- Passes a coil spring's thrust to a round cam in a hinged lid, to balance the lid's weight.
- Datum: upper face of a fixed 2 mm steel guide plate with a 16.5 mm hole on the spring's axis.
- Cam: aluminium, 28 mm radius, 12 mm wide, centred on the axis. Its lowest point is 10 mm above datum with the lid shut and 58.4 mm with it open, and wanders 2.4 mm to either side of the axis.
- Spring: 24.5 mm outside, 19.1 mm inside. Its top must stay 70 mm below the cam's lowest point. Thrust is 238 N shut, 186 N open.
- A 12 mm ground steel rod, fixed in the part's lower end, guides it in a tube below.
- When the lid goes upright the cam leaves. The part must then stop against the plate within 2 mm of further rise.
- Nuts under the plate begin 14 mm from the axis.
- No lubrication. 1,500 a year.

It rubs on the cam and in the guide plate without oil, so it is phosphor bronze. It is round all along, so it is turned.

The stem is 16 mm in diameter, 0.5 mm under the plate's hole. Its flat top takes the cam's full 12 mm width even when the contact is 2.4 mm off the axis; that needs a face of at least 13 mm.

The stem's length adds up: 10 mm above the plate with the lid shut, 2 mm of plate, 48.4 mm of stroke and 1.6 mm of further rise make 62 mm. After that the flange meets the plate and holds the spring back.

The flange is 25 mm wide, enough to cover the 24.5 mm spring and still pass the nuts by about 1.5 mm. It is 8 mm thick, which completes the 70 mm from spring to cam.

A reamed hole, 14 mm deep and 0.04 mm under the rod's size, holds the rod by its press fit.

The model, in build123d:

```python
"""Follower, upright. z = 0 is its lower end, on the spring: 60 mm below the guide plate's upper face with the lid shut."""

from collections import namedtuple
from math import radians, tan
from build123d import *

Z = Vector(0, 0, 1)
CUT = Mode.SUBTRACT
TIGHT = 0.04
FOLLOWER_H = 70
ROD_D = 12
Step = namedtuple("Step", "d length pitch", defaults=[0])
Hole = namedtuple("Hole", "d depth point pitch", defaults=[180, 0])
Turned = namedtuple("Turned", "steps below above flats", defaults=[(), (), 0])
FOLLOWER = Turned([(25, 8), (16, FOLLOWER_H - 8)], [(ROD_D - TIGHT, 14, 140)])


def rods(d, way, length, points=((0, 0, 0),), mode=Mode.ADD):
    add([Solid.make_cylinder(d / 2, length, Plane(p, z_dir=way)) for p in points], mode=mode)


def drill(d, way, depth, points=((0, 0, 0),)):
    rods(d, way, depth, points, CUT)


def end_break(step):
    """The chamfer on an end: down to the root where a thread starts."""
    return max(0.2, 0.6 * Step(*step).pitch)


piece = FOLLOWER

corners, z = [], 0
for step in piece.steps:
    corners += [(step[0] / 2, z), (step[0] / 2, z := z + step[1])]
((r0, _), *middle, (r1, _)), c0, c1 = corners, end_break(piece.steps[0]), end_break(piece.steps[-1])
with BuildPart() as part:
    with BuildSketch(Plane.XZ):
        Polygon((0, 0), (r0 - c0, 0), (r0, c0), *dict.fromkeys(middle), (r1, z - c1), (r1 - c1, z), (0, z), align=None)
    revolve(axis=Axis.Z)
    if piece.flats:
        with BuildSketch():
            RegularPolygon(piece.flats / 2, 6, major_radius=False)
        extrude(amount=z, mode=Mode.INTERSECT)
    for start, way, holes in ((0, Z, piece.below), (z, -Z, piece.above)):
        for hole in (Hole(*h) for h in holes):
            if hole.depth:
                drill(hole.d, way, hole.depth, [(0, 0, start)])
            if hole.point < 180:
                add(Solid.make_cone(hole.d / 2, 0, hole.d / 2 / tan(radians(hole.point / 2)), Plane(Z * start + way * hole.depth, z_dir=way)), mode=CUT)

result = part.part
```
